- Drives the second planetary stage of a gearhead from the first stage's carrier. Datum: the carrier's rear face.
- Carrier: 3.5 mm thick, holds the sun by a tight toothed bore. Other planets turn 0.2 mm behind the datum and must not be touched.
- A thrust washer, 0.5 mm thick with a 7.5 mm bore, lies around the sun on the carrier's front.
- From 4.3 mm on, the sun passes an 8.5 mm bore that turns more slowly.
- Planets: three of 30 teeth on a 10.5 mm radius, module 0.5, 20°, profile shift −0.3, face from 12.5 to 22.5 mm. The fixed ring has 72 teeth; the stage must give 7 to 1.
- A wall stands at 22.7 mm.
- Load: 2.9 N m peak, 420 rpm, in grease for life.
- Make 500 a year.

A ratio of 7 with a 72-tooth ring needs 72 / 6 = 12 teeth. So few teeth would be undercut by the hob, and a shift of +0.3 prevents it and matches the planets' −0.3.

The teeth are hobbed from end to end of a 22.2 mm blank in 16MnCr5 and then case hardened. The same teeth serve as gear and as spline, so no separate coupling is cut. Over the last 3.2 mm their tips are turned from 7.2 down to 6.5 mm. The step stops against the carrier's front and keeps the sun 0.3 mm short of its rear face.

The 7.2 mm tips clear the washer's 7.5 mm bore by 0.15 mm a side, and the 8.5 mm bore by 0.65 mm. At the 5.05 mm root, peak torque gives 16 × 2,900 / (π × 5.05³) = 115 MPa of shear. Each end has a 0.3 mm lead-in, so the sun slips between the planets.

The model, in CadQuery:

```python
"""Output sun. z = 0 is its rear end, 0.3 in front of the carrier's rear face, and +z points toward the wall.

The X_ stations are measured from the gearhead's mounting face; only their differences count here.
"""

import math
import cadquery as cq

PILOT_H = 3
RETAINER_T = 4.5
MODULE, PRESSURE_ANGLE, SHIFT, THINNING = 0.5, 20, 0.3, 0.015
SUN_Z = 12
SUN_HOB_D = MODULE * (SUN_Z + 2 + 2 * SHIFT)
SUN_TIP_D = SUN_HOB_D - 0.1  # turned, clear of the hob
SPLINE_D, SUN_RECESS = 6.5, 0.3  # the output sun's tips are turned down in the first carrier, and so stop it short of the planets
TOOTH_LEAD = 0.3  # lead-in at both ends of every tooth
OUTPUT_FACE = 10
CHEEK_T = 5
FIRST_CARRIER_T = 3.5
THRUST_T, FLOAT = 0.5, 0.2
OUTPUT_BEARING = (17, 30, 7, 21.2)  # 6903: bore, outside, width, inner ring's outside
CARRIER_BEARING = (30, 42, 7, 33.2)  # 6806
RETAINER_SPIGOT_L, SPACER_L, LIP_T = 2.7, 0.8, 1
X_RETAINER = PILOT_H - RETAINER_T
X_SPACER = X_RETAINER - RETAINER_SPIGOT_L - SPACER_L
X_FRONT_BEARING = X_SPACER - OUTPUT_BEARING[2]
X_CAGE = X_FRONT_BEARING - 0.5
X_CHEEK = X_CAGE - CHEEK_T
X_OUTPUT_PLANETS = X_CHEEK - FLOAT - OUTPUT_FACE
X_RING = X_OUTPUT_PLANETS - FLOAT
X_CAGE_SHOULDER = X_RING - LIP_T
X_BACK_BEARING = X_CAGE_SHOULDER - CARRIER_BEARING[2]
X_CARRIER_WASHER = X_BACK_BEARING - 1.5 * FLOAT - THRUST_T


def polar(r, angle):
    return r * math.cos(math.radians(angle)), r * math.sin(math.radians(angle))


def gear_outline(teeth, shift, thinning, tip=1.0, root=1.25):
    """Involute teeth, the first on +x; tip and root are in modules."""
    pitch, alpha = MODULE * teeth / 2, math.radians(PRESSURE_ANGLE)
    base, outer, inner = pitch * math.cos(alpha), pitch + MODULE * (tip + shift), pitch - MODULE * (root - shift)
    thickness = MODULE * (math.pi / 2 + 2 * shift * math.tan(alpha)) - thinning

    def half_angle(r):
        roll = math.acos(min(base / r, 1))
        return math.degrees(thickness / 2 / pitch + math.tan(alpha) - alpha - math.tan(roll) + roll)

    foot = max(base, inner)
    blend = min(foot, inner + 0.3 * MODULE)  # where the round root begins
    middle = 0.6 * foot + 0.4 * outer
    a_foot, a_middle, a_outer = half_angle(foot), half_angle(middle), half_angle(outer)
    step = 360 / teeth

    outline = cq.Workplane("XY").moveTo(*polar(blend, -a_foot))
    for k in range(teeth):
        at = k * step
        if inner < foot:
            outline = outline.lineTo(*polar(foot, at - a_foot))
        outline = (
            outline
            .threePointArc(polar(middle, at - a_middle), polar(outer, at - a_outer))
            .threePointArc(polar(outer, at), polar(outer, at + a_outer))
            .threePointArc(polar(middle, at + a_middle), polar(foot, at + a_foot))
        )
        if inner < foot:
            outline = outline.lineTo(*polar(blend, at + a_foot))
        outline = outline.threePointArc(polar(inner, at + step / 2), polar(blend, at + step - a_foot))
    return outline.close()


SPLINE_L = FIRST_CARRIER_T - SUN_RECESS
OUTPUT_SUN_L = X_CHEEK - FLOAT - X_CARRIER_WASHER + SPLINE_L


def output_sun_blank(length):
    spline = cq.Workplane("XY").circle(SPLINE_D / 2).extrude(SPLINE_L).faces("<Z").chamfer(TOOTH_LEAD)
    sun = (
        cq.Workplane("XY", origin=(0, 0, SPLINE_L))
        .circle(SUN_TIP_D / 2)
        .extrude(length - SPLINE_L)
        .faces(">Z")
        .chamfer(TOOTH_LEAD)
    )
    return spline.union(sun)


result = (
    gear_outline(SUN_Z, SHIFT, THINNING, tip=1.1)
    .extrude(OUTPUT_SUN_L)
    .intersect(output_sun_blank(OUTPUT_SUN_L))
)
```
